A wheel vise on a motorcycle lift grips the front tyre between two L-shaped jaws. This part is one leg of a jaw. It meets the other leg, which has the same section, at 108 degrees. Measured from the corner where the legs' centre lines cross, the middle of a rubber pad, 294 × 51 mm, lies 171 mm out on the leg's right-hand face, seen from its free end with the other leg rising. Six M4 × 8 screws hold the pad through 3 mm of rubber, in two rows 34 mm apart with 126 mm between screws. Up to 500 N presses on the pad's middle. Two such legs go into every table, 3,000 a year.

A 51 mm pad calls for a broad face, so I choose 60 × 30 mm box tube with the pad on a 60 mm side. The leg bends in its thinner direction: 500 N × 171 mm = 86 Nm on about 5.7 cm³, some 15 MPa. S235 is plenty.

The screws decide the 4 mm wall. It gives an M4 thread nearly six turns, so no nuts or inserts are needed inside the tube. The six holes go through this one wall only.

Half the bend between the legs is 36 degrees, so one end is sawn at that angle across the 60 mm depth, and the two legs meet on equal faces for the weld. The other end is square, 320 mm from the corner and 2 mm past the pad. Sawing and a drill jig make the whole piece, and the threads are masked for powder coating.

The part in OpenSCAD (millimetres):

```openscad
// Right jaw tube.
//
// The origin is halfway along the leg: the corner where the legs' centre lines
// cross is at x = -160. The other leg rises toward +Z, and the pad's face is at +Y.

$fn = 96;

SIDES = [-1, 1];  // lower and upper row of screws
JAW_LENGTH = 320;
JAW_LEAN = 18;
JAW_MITRE = 45 - JAW_LEAN / 2;
PAD_X = 171;
PAD_CELL = [14, 17];
PAD_SCREWS = [for (i = [-1, 0, 1], s = SIDES) [i * 9 * PAD_CELL[0], s * PAD_CELL[1]]];
TAP_SIZE = 4;
TAP_DEPTH = 7;

w = 30;
h = 60;
wall = 4;
r = 5.5;

slant = h * tan(JAW_MITRE);
eps = 0.01;

module rounded_rect(size, r) {
    offset(r = r) offset(delta = -r) square(size, center = true);
}

// The stock, along x and overlong
module stock() {
    rotate([90, 0, 90])
        linear_extrude(JAW_LENGTH + 100, center = true)
            difference() {
                rounded_rect([w, h], r);
                rounded_rect([w - 2 * wall, h - 2 * wall], r - wall);
            }
}

// Sawn to length, with a bevel on the first end
module blank() {
    intersection() {
        stock();
        rotate([90, 0, 0])
            linear_extrude(2 * w, center = true)
                polygon([
                    [-JAW_LENGTH / 2 - slant, -h],
                    [JAW_LENGTH / 2, -h],
                    [JAW_LENGTH / 2, h],
                    [-JAW_LENGTH / 2 + slant, h],
                ]);
    }
}

// Tapped holes for the pad's screws, through the wall at +Y only
module holes() {
    translate([PAD_X - JAW_LENGTH / 2, w / 2, 0])
        rotate([90, 0, 0])
            for (p = PAD_SCREWS)
                translate([p[0], p[1], -eps])
                    cylinder(h = TAP_DEPTH + eps, d = TAP_SIZE);
}

difference() {
    blank();
    holes();
}
```
